- Supports one end of a door-drive shaft on the roof plate of a robot's tower.
- All sizes are from the shaft's axis.
- Bearing: 688, 8 × 16 × 5, inner ring 10.6 across. A clip on the shaft lies against its outer face and stops the shaft moving inward.
- Roof plate: 2 mm aluminium, top face 21 below the axis, with two M4 screws from below, 7 to either side.
- Belt pull: 60 N downward; the shaft turns at 100 rpm.
- The cap above leaves 19.
- Dry indoor air. 8,000 a year.

At 60 N and 100 rpm strength is no issue. The block has to hold the axis at its height and keep the bearing from walking. I saw it from 6061 bar, 12 × 25 × 33 mm, and bore it on the mill. That leaves 4 mm of metal above the bearing and 7 mm under the cap.

The bearing enters from the outer face into a seat 5 deep and 15.99 across, a light press, with a 0.5 mm lead-in. Behind it the bore narrows to 14. This shoulder stops the outer ring and stays clear of the inner one. The shaft's clip closes the other side, so no cover is needed.

Two M4 threads, 10 deep, come up from the foot and end below the bearing seat. The screws enter through the roof plate, so the block needs no flange.

CAD program (CadQuery, mm):

```python
"""Bearing block."""

import math
import cadquery as cq

SHEET_T = 2
ROOF_Z = 899
SHAFT_Z = 922
BEARING = (8, 16, 5)
BEARING_BLOCK = (12, 25, 33)
BLOCK_BORE = 14
BLOCK_SCREW_Y = 7
BEARING_PRESS = 0.01
ROOF_TOP = ROOF_Z + SHEET_T
PITCH = {3: 0.5, 4: 0.7, 5: 0.8, 6: 1, 8: 1.25}
LEAD_IN = 0.5
SIDES = (-1, 1)


def slope(degrees):
    return math.tan(math.radians(degrees))


def tapped(d, depth):
    """Blind threads, with the tap drill's hole and point beyond them."""
    r, end = (d - PITCH[d]) / 2, depth + 3 * PITCH[d]
    return (
        cq.Workplane("XZ")
        .polyline([(0, 0), (d / 2, 0), (d / 2, depth), (r, depth), (r, end), (0, end + r * slope(20))])
        .close()
        .revolve(360, (0, 0), (0, 1))
    )


foot, face = ROOF_TOP - SHAFT_Z, BEARING_BLOCK[0] / 2
housing = cq.Workplane("XY", origin=(0, 0, foot)).box(*BEARING_BLOCK, centered=(True, True, False))

r, shoulder = (BEARING[1] - BEARING_PRESS) / 2, face - BEARING[2]
bore = (
    cq.Workplane("XZ")
    .polyline([
        (-face, 0),
        (-face, BLOCK_BORE / 2),
        (shoulder, BLOCK_BORE / 2),
        (shoulder, r),
        (face - LEAD_IN, r),
        (face, r + LEAD_IN),
        (face, 0),
    ])
    .close()
    .revolve(360, (0, 0), (1, 0))
)
housing = housing.cut(bore)

for s in SIDES:
    housing = housing.cut(tapped(4, 10).translate((0, s * BLOCK_SCREW_Y, foot)))

result = housing
```
